In this bolt cutter, a short link carries the right jaw's tail on the right handle. Changing its angle takes up wear at the edges. One in each tool, 10,000 a year.

Datum: the lower rivet's axis, +y along the link, +x away from the tool's centre.
- Rivet: 10 mm shank at the front, 8 mm at the rear, through a tongue 16 mm thick at its pad. The tongue's outer edge is at x = 9 by the rivet, falling to x = 5 at y = 23.
- Tail bolt at y = 76: 12.85 mm shank, 32.3 mm from head to washer, which must not pinch. It holds a jaw eye 16 mm thick, 15 mm radius.
- At y = 44 an M10 push screw, threaded in this piece, bears inward on the handle with up to 35 kN.
- At y = 13 an M10 lock bolt passes through into the tongue. Its washer is 25 mm across.
- The link swings 4° outward, and the washer must still pull square.
- The handle's rib stands at x = −17.
- The jaw loads the tail bolt inward with 20 kN. Wet sites.

The link has to straddle both the tongue and the jaw's eye, and still hold a full thread. I forge it solid in C45, cut a 16.3 mm slot open on the inner side, temper it to 30 HRC and paint it. The thickness is 32 mm, which suits the bolt's 32.3 mm grip and leaves cheeks of 7.85 mm. It is 30 mm wide with round ends, which keeps it clear of the rib.

The slot's floor slopes. At the push screw the back is 11 mm thick, more than one diameter of M10 thread. Towards the rivet it thins to make room for the tongue. Beyond y = 59 there is no back, so the jaw's eye can turn.

The lock bolt's hole is 12 mm. A 4° swing shifts its outer end by 13.5 × sin 4° = 0.94 mm, inside the 1 mm of clearance. Its seat is cut away by 1 mm on both sides of a 4 mm rib, so the washer rocks on the rib and stays square to the bolt.

CAD program (OpenSCAD, mm):

```openscad
// Link.

$fn = 96;

DRAFT = 5;
EDGE_R = 1.5;
PIVOT_BORE = 13;
SLOT_W = 16.3;
BOSS_T = 32;
RIVET_D = 10;
TENON_D = 8;
RIVET_PLAY = 0.1;
RIVET_BORE = RIVET_D + RIVET_PLAY;
TENON_BORE = TENON_D + RIVET_PLAY;
LINK_L = 76;
LINK_W = 30;
LINK_T = BOSS_T;
LINK_FLOOR = [[10.5, -6], [2, 59]];  // inside of the link's back
SCALLOP_AT = 45;
SCALLOP_L = 38;
SCALLOP_W = 4.5;
SCALLOP_R = 9;
SCALLOP_SLOPE = 40;
ADJUST_THREAD = 10;
PUSH_AT = 44;
LOCK_AT = 13;
LOCK_SEAT = 13.5;  // spot-face and hole in the link
LOCK_SEAT_D = 28;
LOCK_CLEAR = 12;
ROCKER_W = 4;  // a rib across that seat keeps the washer square as the link swings
RELIEF_W = 12;
RELIEF_DEPTH = 1;
RELIEFS = [for (side = [-1, 1]) LOCK_AT + side * (ROCKER_W + RELIEF_W) / 2];

eps = 0.01;

// upper half of one round end, drafted, with its top edge rounded
module link_end() {
    arc_z = LINK_T / 2 - EDGE_R;
    arc_x = LINK_W / 2 - arc_z * tan(DRAFT) - EDGE_R / cos(DRAFT);
    steps = 16;
    rotate_extrude()
        polygon(concat(
            [[0, 0], [LINK_W / 2, 0]],
            [for (i = [0 : steps])
                let (a = DRAFT + (90 - DRAFT) * i / steps)
                [arc_x + EDGE_R * cos(a), arc_z + EDGE_R * sin(a)]],
            [[0, LINK_T / 2]]
        ));
}

// bevel beside the push screw
module scallop() {
    depth = 1.5 * SCALLOP_W;
    translate([LINK_W - SCALLOP_W, SCALLOP_AT, LINK_T / 2 - depth])
        hull()
            for (x = [-1, 1], y = [-1, 1])
                translate([x * (LINK_W / 2 - SCALLOP_R), y * (SCALLOP_L / 2 - SCALLOP_R), 0])
                    cylinder(
                        h = depth + eps,
                        r1 = SCALLOP_R - depth * tan(SCALLOP_SLOPE),
                        r2 = SCALLOP_R + eps * tan(SCALLOP_SLOPE)
                    );
}

module link_forging() {
    difference() {
        hull()
            for (y = [0, LINK_L], side = [0, 1])
                translate([0, y, 0])
                    mirror([0, 0, side])
                        link_end();
        for (side = [0, 1])
            mirror([0, 0, side])
                scallop();
    }
}

// the slot leaves only the back between the cheeks
module slot() {
    low = LINK_FLOOR[0];
    high = LINK_FLOOR[1];
    linear_extrude(SLOT_W, center = true)
        difference() {
            translate([-LINK_W, -LINK_W])
                square([2 * LINK_W, LINK_L + 2 * LINK_W]);
            polygon([high, low, [LINK_W, low[1]], [LINK_W, high[1]]]);
        }
}

// bore along x through the back
module back_bore(y, d) {
    translate([0, y, 0])
        rotate([0, 90, 0])
            cylinder(h = 2 * LOCK_SEAT, d = d);
}

module link() {
    difference() {
        link_forging();
        slot();
        cylinder(h = 2 * LINK_T, d = TENON_BORE, center = true);
        cylinder(h = LINK_T, d = RIVET_BORE);
        translate([0, LINK_L, 0])
            cylinder(h = 2 * LINK_T, d = PIVOT_BORE, center = true);
        translate([LOCK_SEAT, LOCK_AT, 0])
            rotate([0, 90, 0])
                cylinder(h = 5, d = LOCK_SEAT_D);
        back_bore(LOCK_AT, LOCK_CLEAR);
        for (y = RELIEFS)
            hull()
                for (side = [-1, 1])
                    translate([LOCK_SEAT - RELIEF_DEPTH, y, side * (LOCK_SEAT_D - RELIEF_W) / 2])
                        rotate([0, 90, 0])
                            cylinder(h = 5, d = RELIEF_W);
        back_bore(PUSH_AT, ADJUST_THREAD);
    }
}

link();
```
